- Carries the front of a laser tube and its magnet, and holds the beam expander true to them.
- Datum: beam axis; z forward from the magnet's front end.
- Magnet: 63.5 mm across, 1,485 g, bonded in.
- Glass tube: 36 mm bulb to z 10, then a 16 mm neck; its window ends at z 30.2. It is aligned to this part and bedded in silicone.
- Expander: 38 mm flange at z 32, three M3 screws on a 31 mm circle.
- Base: pads 59.5 mm below the axis, M4 screws from below at 31.75 mm either side, z 7.
- A supply block 38 mm wide, its top 34.5 mm below the axis, passes underneath.
- Control board: M3 standoffs on the left (looking along the beam), 33.4 mm out, 24 mm above and below the axis, z 7.
- A 10 g bump lengthwise: 146 N, counting the whole magnet here.
- 2,000 a year.

Magnet, tube and expander must share one axis, so a single A356 casting holds all three. It is gravity die cast, and its working faces are machined.

The magnet sits in a 63.6 mm seat, 4 mm deep. Ahead of it a 41 mm bore leaves at least 2 mm round the bulb for silicone, which takes up the glass's tolerance during alignment. The nose has a 20 mm bore, 2 mm clear of the neck, and carries the flange 1.8 mm ahead of the window.

The silicone bore ends at about the nose's own 40 mm diameter. A cone starting at 50 mm joins nose and body, which would otherwise barely meet there.

Two legs straddle the supply with 3 mm at each side and 1 mm above. In the bump, counting only 8 mm of width per leg beside the screw hole, bending is 146 × 59.5 / (2 × 8 × 16² / 6) = 13 MPa, which is low for this alloy.

The model, in CadQuery:

```python
"""Front mount. The beam runs along +z and y is up; z = 0 is the body's rear face, 4 mm behind the magnet's front end."""

import math
import cadquery as cq

CASE_LOW = 11.4
BEAM_Z = 79.5
PAD_H = 8.6
PAD_Z = CASE_LOW + PAD_H
MOUNT_X = 31.75
MOUNT_YS = (50, 144)
BLIND_THREAD = 6
TUBE_Y = sum(MOUNT_YS) / 2
MAGNET_Z = -60
MAGNET_L = 100
SEAT_D, SEAT_DEEP, BED_D = 63.6, 4, 41
MOUNT_W, MOUNT_T, MOUNT_DROP, MOUNT_STOCK, MOUNT_THREAD = 70, 16, BEAM_Z - PAD_Z, 1.2, 9
MOUNT_FACE = MAGNET_Z + MAGNET_L - SEAT_DEEP
MOUNT_SCREW = MOUNT_YS[1] - TUBE_Y - MOUNT_FACE
SPOT_X = 33.4
SPOT_D = 12
STANDOFF_YS = (24, -24)
STANDOFF_THREAD = 7
STANDOFF_SINK = 3.5
NOSE_D, NOSE_L, NOSE_BORE = 40, 36, 20
FLANGE_PCD = 31
FLANGE_SCREWS = [(FLANGE_PCD / 2 * math.sin(math.tau * i / 3), FLANGE_PCD / 2 * math.cos(math.tau * i / 3)) for i in range(3)]
PITCH = {2.5: 0.45, 3: 0.5, 4: 0.7}


def peg(d, root, tip, draft):
    """A drafted boss or cored hole, d across at its root."""
    height = tip - root
    tip_radius = d / 2 - height * math.tan(math.radians(draft))
    return cq.Workplane(obj=cq.Solid.makeCone(d / 2, tip_radius, height, cq.Vector(0, 0, root)))


def tapped(part, plane, points, d, depth):
    """A blind thread, with its tap drill two pitches deeper."""
    part = part.copyWorkplane(plane).pushPoints(points).hole(d, depth)
    return part.copyWorkplane(plane).pushPoints(points).hole(d - PITCH[d], depth + 2 * PITCH[d])


def mount_casting():
    half, sole = MOUNT_W / 2, -MOUNT_DROP - MOUNT_STOCK
    side = [(25.5, sole), (38, sole), (38, -50), (half, -44), (half, half)]
    right = [(22, -33.5), (22, -48)] + side
    points = right + [(-x, y) for x, y in right[::-1]]
    outline = (
        cq.Sketch()
        .polygon(points + points[:1])
        .vertices(cq.selectors.BoxSelector((-50, -51, -1), (50, -30, 1)))
        .fillet(3)
        .reset()
        .vertices(">Y")
        .fillet(10)
        .reset()
    )
    bed = peg(BED_D, 0, MOUNT_T, 2).faces(">Z").edges().fillet(1.5)
    return (
        cq.Workplane("XY")
        .placeSketch(outline)
        .extrude(MOUNT_T, taper=2)
        .union(peg(BED_D + 9, MOUNT_T, MOUNT_T + 10, 42))
        .union(peg(NOSE_D, MOUNT_T, NOSE_L, 2))
        .cut(bed)
    )


foot = cq.Workplane("XZ", origin=(0, -MOUNT_DROP, MOUNT_SCREW))
spots = cq.Workplane("YZ", origin=(SPOT_X, 0, MOUNT_SCREW))  # toward the control board
flange = cq.Workplane("XY", origin=(0, 0, NOSE_L))
standoffs = [(y, 0) for y in STANDOFF_YS]

mount = (
    mount_casting()
    .cut(foot.rect(200, 200).extrude(10))
    .cut(cq.Workplane("XY").circle(SEAT_D / 2).extrude(SEAT_DEEP))
)
mount = tapped(mount, foot, [(-MOUNT_X, 0), (MOUNT_X, 0)], 4, MOUNT_THREAD)

mount = mount.cut(spots.pushPoints(standoffs).circle(SPOT_D / 2).extrude(2))
mount = tapped(mount, spots, standoffs, 3, STANDOFF_THREAD)
mount = mount.copyWorkplane(spots).pushPoints(standoffs).cskHole(3, STANDOFF_SINK, 90, depth=1)

mount = mount.copyWorkplane(flange).hole(NOSE_BORE)
mount = tapped(mount, flange, FLANGE_SCREWS, 3, BLIND_THREAD)

result = mount
```
